The outer face of a robot's shoulder is open where its gear is fitted. It needs a removable cover that continues the casting's rounded shape. Datum: the pivot axis, with Y outward from the link's middle.

- Seat: flat, at Y = 74. Above the pivot the cheek's edge is round there, about 69 mm in radius.
- Below, the seat ends at a step 46 mm below the pivot. From there the casting's own 6 mm skin carries on. The step is straight from 32 mm in front of the pivot to 36 mm behind it; at both ends it curves up to the cheek's edge, 44 mm in radius.
- The shape crowns at Y = 95.
- Three M4 threads, 7.5 mm deep: 59 mm above the pivot, and 15 mm below it at 56 mm to each side.
- The gear's screw heads reach Y = 74.
- It takes hand pressure only. IP40, indoors, removed for service with a hex key.
- 1,200 a year, for several years.

A curved shell in a steady 1,200 a year suits injection moulding. PC-ABS is tough enough for knocks and takes paint. The wall is about 2.5 mm, and the shell is hollow from the seat to the crown, well clear of the gear's screw heads.

The rounded sides slope inward from the seat, so the shell leaves the mould straight along Y. The lower edge has no wall of its own: it meets the casting's skin there across a 0.5 mm gap, too narrow for a 1 mm wire.

Each screw sits in a well 8.5 mm across, wide enough for a 7 mm head. The well's floor is 2 mm thick and rests on the casting, so tightening squeezes the plastic without bending the shell. An M4x8 screw then enters the casting by 6 mm. The wells widen outward and their bosses are tapered, for release from the mould.

The part in build123d (millimetres):

```python
"""Far shoulder cover, on the gear's side. The pivot axis lies at z = 345, x = 0; z points up, x to the rear, and y outward from the link's middle."""

import math
from bisect import bisect
from collections import namedtuple
from functools import cache
from build123d import *

J2_HEIGHT = 345
FOREARM = 300
J4_SEAM = 176
FORK = FOREARM - J4_SEAM
DRAFT = 0.03
STOCK = 1.5
CLEARANCE = {2: 2.4, 2.5: 2.9, 3: 3.4, 4: 4.5, 5: 5.5, 6: 6.6, 8: 9, 10: 11}
UP = Rot(0, 0, 0)
FAR = Rot(-90, 0, 0)
ON_FLOOR = (Align.CENTER, Align.CENTER, Align.MIN)
SHOULDER_ROWS = ((178, -95, 95, -69.5, 69.5, 69.5, 95, 25), (204, -94, 97, -69, 72, 69.5, 95, 25), (235, -83, 101, -56, 74, 74, 95, 20),
                 (266, -68, 97, -47, 69, 79, 95, 14), (302, -80, 98, -54, 66, 80, 95, 11), (J2_HEIGHT, -98, 98, -64, 64, 81, 95, 9))
FORK_ROWS = ((-STOCK, -48, 48, -44, 44, 44, 47.5, 10), (70, -46, 46, -42, 42, 44, 47.5, 9), (FORK, -44, 44, -40, 40, 44, 47.5, 8))
Skin = namedtuple("Skin", "rows barrels wall")
SHOULDER = Skin(SHOULDER_ROWS, (-1,), 6)
FOREARM_FORK = Skin(FORK_ROWS, (-1,), 4.5)
Cover = namedtuple("Cover", "skin seat window wall screw well floor screws")
SHOULDER_COVER = Cover(SHOULDER, 74, (2, 374, 156, 150, 44), 2.5, 4, 8.5, 2, ((0, 404), (-56, 330), (56, 330)))
FORK_COVER = Cover(FOREARM_FORK, 38.5, (0, 84, 108, 184, 12), 2, 3, 6.4, 1.5, ((-37, 6.5), (37, 6.5), (-23, 150), (23, 150)))
COVER_GAP = 0.5


def section(z, x0, x1, c0, c1, cy, h, r):
    """Half of a link's outline at z, on the +y side, as two quarters of three curves each: rim, rounded crease, crowned side."""
    top, quarters = Vector((c0 + c1) / 2, h, z), []
    for x, c in ((x0, c0), (x1, c1)):
        way, rise, crease = math.copysign(1, c - top.X), (cy - 0.73 * r) / 2, Vector(c, cy, z)
        rim, side = Vector(x - way * rise * DRAFT, rise, z), Vector((top.X + c - way * 0.73 * r) / 2, h, z)
        a, b = (crease + (p - crease).normalized() * r for p in (rim, side))
        quarters.append([(Vector(x, 0, z), rim, a), (a, crease, b), (b, side, top)])
    return quarters


def curves(quarter):
    return [Edge.make_bezier(*(Vector(p.X, side * p.Y, p.Z) for p in poles)) for side in (1, -1) for poles in quarter]


def even(rows, level):
    """Rows at even steps, on curves that pass through the given ones without overshoot; they run level at the ends named."""
    rates = [[(v - u) / (b[0] - a[0]) for u, v in zip(a[1:], b[1:])] for a, b in zip(rows, rows[1:])]
    slopes = [rates[0], *([2 * p * q / (p + q) if p * q > 0 else 0 for p, q in zip(a, b)] for a, b in zip(rates, rates[1:])), rates[-1]]
    for end in level:
        slopes[end] = [0] * 7
    out, count = [], round((rows[-1][0] - rows[0][0]) / 16)
    for i in range(count + 1):
        z = rows[0][0] + (rows[-1][0] - rows[0][0]) * i / count
        k = min(bisect([r[0] for r in rows], z) - 1, len(rows) - 2)
        step = rows[k + 1][0] - rows[k][0]
        t = (z - rows[k][0]) / step
        out.append((z, *((1 + 2 * t) * (1 - t) ** 2 * a + t * (1 - t) ** 2 * step * p + t * t * (3 - 2 * t) * b + t * t * (t - 1) * step * q
                         for a, b, p, q in zip(rows[k][1:], rows[k + 1][1:], slopes[k], slopes[k + 1]))))
    return out


@cache
def limb(skin, wall=0):
    """A link's skin, lofted along z through its rows and revolved round the joints at its barrel ends; or the room one wall inside it."""
    rows = [(z, x0 + wall, x1 - wall, c0 + 0.85 * wall, c1 - 0.85 * wall, cy - 0.9 * wall, h - wall, r - 0.3 * wall) for z, x0, x1, c0, c1, cy, h, r in skin.rows]
    sections = [section(*row) for row in even(rows, skin.barrels)]
    faces, ends = list(Solid.make_loft([Wire(curves(front) + curves(rear)) for front, rear in sections]).faces().sort_by(Axis.Z)), []
    for end in skin.barrels:
        faces.pop(end)
        rear = sections[end][1]
        ends += [Face.revolve(edge, 180, Axis(rear[2][2], (0, -1 if end else 1, 0))) for edge in curves(rear)]
    return Solid(Shell(faces + ends)).fix()


def block(x0, x1, y0, y1, z0, z1, place=UP, mode=Mode.ADD):
    with Locations(place * Pos(x0, y0, z0)):
        Box(x1 - x0, y1 - y0, z1 - z0, align=Align.MIN, mode=mode)


def rounded(place, width, length, corner):
    with BuildSketch(Plane(place)) as outline:
        if 2 * corner == length:
            SlotOverall(width, length)
        else:
            RectangleRounded(width, length, corner)
    return outline.sketch


def pad(place, width, length, corner, z0, z1, mode=Mode.ADD):
    extrude(rounded(place * Pos(0, 0, z0), width, length, corner), z1 - z0, mode=mode)


def spun(points, mode=Mode.ADD):
    """A profile (r, z), revolved about z."""
    with BuildSketch(Plane.XZ) as profile:
        Polygon(*points, align=None)
    revolve(profile.sketch, Axis.Z, mode=mode)


def cover_seat(cover, side, turn):
    x, z = cover.window[:2]
    return Pos(x, side * cover.seat, z) * turn


def cover_screws(cover, side, turn):
    return [Pos(x, side * cover.seat, z) * turn for x, z in cover.screws]


def end_wall(cover, z):
    """Trims a forearm cover at the turning seam, with draft."""
    if cover is FORK_COVER:
        block(-70, 70, -5, 30, -30, 0, Pos(0, cover.seat, z) * Rot(1.5, 0, 0), Mode.SUBTRACT)


def cover_outside(cover):
    width, length, corner = cover.window[2:]
    with BuildPart() as outside:
        add(limb(cover.skin))
        pad(cover_seat(cover, 1, FAR), width - 2 * COVER_GAP, length - 2 * COVER_GAP, corner - COVER_GAP, 0, 50, Mode.INTERSECT)
        end_wall(cover, 0)
    return outside.part


def cover_room(cover):
    """The hollow of a cover, round the bosses of its screw wells."""
    with BuildPart() as room:
        add(limb(cover.skin, cover.wall))
        block(-150, 150, cover.seat - 1, 150, -100, 500, mode=Mode.INTERSECT)
        end_wall(cover, cover.wall)
        with Locations(*cover_screws(cover, 1, FAR)):
            Cone(cover.well / 2 + 1.7, cover.well / 2 + 2.4, 40, align=ON_FLOOR, mode=Mode.SUBTRACT)
    return room.part


def cover_wells(cover):
    hole, well = CLEARANCE[cover.screw] / 2, cover.well / 2
    with BuildPart() as pin:
        spun([(0, 0), (hole, 0), (hole, cover.floor), (well, cover.floor), (well + 0.7, 40), (0, 40)])
    return [pin.solid().moved(place) for place in cover_screws(cover, 1, FAR)]


@cache
def make_cover(cover):
    with BuildPart() as shell:
        add(cover_outside(cover))
        add(cover_room(cover), mode=Mode.SUBTRACT)
        add(cover_wells(cover), mode=Mode.SUBTRACT)
    return shell.part


result = make_cover(SHOULDER_COVER)
```
